Full bottles, 106 mm across, queue on a belt and need a guide on their rear side, at about 135 mm above the belt. All distances run from the drive roller's axis against the flow. Two pusher fingers, 25.4 mm wide, wait at 77 and 184 mm, within 0.5 mm of the guide's face; they come from above, end 75 mm over the belt and move forward through the guide's line. The queue must slide past them without a step. An end stop takes two M4 screws at 2 mm, 16 mm apart in height; two M8 x 1 sensors look through at 45 and 155 mm; the previous conveyor's rail bolts on with M5 at 1,484 and 1,504 mm. Posts stand at 250, 695, 1,140 and 1,325 mm, and the pusher's console, 58 mm wide, is welded to the guide's back at 90 mm. Allow 50 N sideways. One per machine, 50 a year.

The fingers cross the guide's own line, so a plain strip would be in their way and a cut one would leave loose ends for bottles to catch. I let the rail dip under each finger instead. Each slot is 29.4 mm wide, 2 mm more than the finger on either side and below it, and a band 12 mm wide carries the rail round underneath.

All of that is a flat outline, so it's laser-cut in one piece from 4.8 mm stainless 304, which bottles and drips can't harm. The strip is 31.75 mm high and 1,562 mm long.

The longest bay between posts is 445 mm. There 50 N gives 50 x 445 / 4 = 5,560 N mm, and 46 MPa in a section of 120 mm³. In the bay with the dips, from the end stop's screws to the first post and without counting on the console, 50 x 248 / 4 = 3,100 N mm meets the narrow band's 45 mm³, which makes 69 MPa, plus some twist. The sensors' M8 x 1 threads are tapped in the rail itself. Its long edges are broken by 0.3 mm for bottles and hands.

The model, in build123d:

```python
"""Lane rear rail. It loops under the pusher's tines, so that the queue passes them without a step.
Drawn flat: X runs from the drive roller's axis against the flow, Y up from the strip's middle, which is 135.1 above the belt, and Z away from the bottles."""

from typing import NamedTuple
from build123d import *

p3 = 4.76
inch, flat_w = 25.4, 31.75
edge_break = 0.3  # on the open cut edges of long pieces, which hands and bottles meet
PITCH = {3: 0.5, 4: 0.7, 5: 0.8, 6: 1, 8: 1.25, 10: 1.5, 12: 1.75}  # ISO 261 coarse
CLEAR = {3: 3.4, 4: 4.5, 5: 5.5, 6: 6.6, 8: 9, 10: 11, 12: 13.5}  # ISO 273 medium
row_count, bottle_pitch, row_x = 11, 107, 12
guide_top = 151
guide_z = guide_top - flat_w / 2
shelf_x = -600
stop_screw_x = 2
stop_screw_zs = (-8, 8)
stop_face = row_x - row_count * bottle_pitch / 2 - shelf_x
lane_x = 1330
lane_z = 1410
lane_rail_start = -186
lane_rear_end = 1376
lane_lap_screws = (12, 32)  # the rails are bolted to those of the conveyor before
lane_eye_xs = (1175, 1285)
tine_play = 2
tine_loop = 12
pusher_z = 1593
tine_l = 121
DOWN = (0, 0, -1)
HANG = (Align.CENTER, Align.CENTER, Align.MAX)


class Drilling(NamedTuple):
    """A hole: its mouth, the way into the piece, and what is done to it."""
    at: tuple
    way: tuple
    d: float
    depth: float
    blind: bool = False
    tap: float = 0
    pitch: float = 0
    thread: float = 0
    sink: float = 0
    seat: tuple = (0, 0)
    reamed: bool = False


def tapped(spots, way, m, length, blind=False, pitch=0):
    pitch = pitch or PITCH[m]
    return [Drilling(at, way, round(m - pitch, 1), length + 3 * pitch * blind, blind, m, pitch, length) for at in spots]


def passing(spots, way, m, depth, sunk=False, seat=0):
    return [Drilling(at, way, CLEAR[m], depth, sink=2.24 * m * sunk, seat=({3: 6.5, 4: 8, 5: 9.5}[m], seat) if seat else (0, 0)) for at in spots]


def on(origin, z_dir, x_dir=None):
    return Plane(origin, x_dir=x_dir, z_dir=z_dir).location


def cut_holes(holes):
    """Cuts the holes into the part that is being built, like ones together."""
    for kind in dict.fromkeys(h._replace(at=None, way=None) for h in holes):
        with Locations(*[on(h.at, -Vector(h.way)) for h in holes if h._replace(at=None, way=None) == kind]):
            Cylinder(kind.d / 2, kind.depth, align=HANG, mode=Mode.SUBTRACT)
            if kind.tap:
                Cylinder(kind.tap / 2, kind.thread, align=HANG, mode=Mode.SUBTRACT)
            if kind.sink:
                Cone(kind.d / 2, kind.sink / 2, (kind.sink - kind.d) / 2, align=HANG, mode=Mode.SUBTRACT)
            if kind.seat[0]:
                Cylinder(kind.seat[0] / 2, kind.seat[1], align=HANG, mode=Mode.SUBTRACT)


def break_edges(sheet, t, width):
    """Chamfers the cut edges on both sides of the sheet, flat or tube wall that is being built; a width of 0 leaves them as laser or saw do."""
    def square(edge):
        a, b = (face.normal_at(edge @ 0.5) for face in sheet.faces() if edge in face.edges())
        return a.get_angle(b) > 60
    if width:
        chamfer([edge for edge in sheet.edges() if abs(edge.length - t) > 0.01 and square(edge)], width)


def outline(corners, plane=Plane.XY):
    """A face through (x, y) or (x, y, corner radius)."""
    with BuildSketch(plane) as sketch:
        Polygon(*[c[:2] for c in corners], align=None)
        for x, y, radius in (c for c in corners if len(c) == 3):
            fillet(sketch.vertices().sort_by_distance((x, y, 0))[0], radius)
    return sketch.sketch


post_half = flat_w / 2
rail_stop_holes = passing([(stop_screw_x, z, p3 / 2) for z in stop_screw_zs], DOWN, 4, p3)
lane_eye_holes = tapped([(lane_x - x, 0, p3 / 2) for x in lane_eye_xs], DOWN, 8, p3, pitch=1)
lane_lap_holes = passing([(lane_x - lane_rail_start - x, 0, p3 / 2) for x in lane_lap_screws], DOWN, 5, p3)


def dip(x, half, top, floor, r):
    """The corners of a U in a rail's edge."""
    return [(x - half, top, 2), (x - half, floor, r), (x + half, floor, r), (x + half, top, 2)]


def make_guide(start, end, holes, broken=0, lower=(), upper=()):
    with BuildPart() as rail:
        extrude(outline([(start, -post_half, 2), *lower, (end, -post_half, 2), (end, post_half, 2), *upper[::-1], (start, post_half, 2)]), p3 / 2, both=True)
        break_edges(rail, p3, broken)
        cut_holes(holes)
    return rail.part


waiting_xs = [lane_x - stop_face - (k + 0.5) * bottle_pitch for k in (0, 1)]
broken = edge_break

half, floor = inch / 2 + tine_play, pusher_z + inch / 2 - tine_l - tine_play - lane_z - guide_z
upper = [corner for x in waiting_xs for corner in dip(lane_x - x, half, post_half, floor, 4)]
lower = [corner for x in waiting_xs for corner in dip(lane_x - x, half + tine_loop, -post_half, floor - tine_loop, tine_loop)]

result = make_guide(lane_x - lane_rear_end, lane_x - lane_rail_start, rail_stop_holes + lane_lap_holes + lane_eye_holes, broken, lower, upper)
```
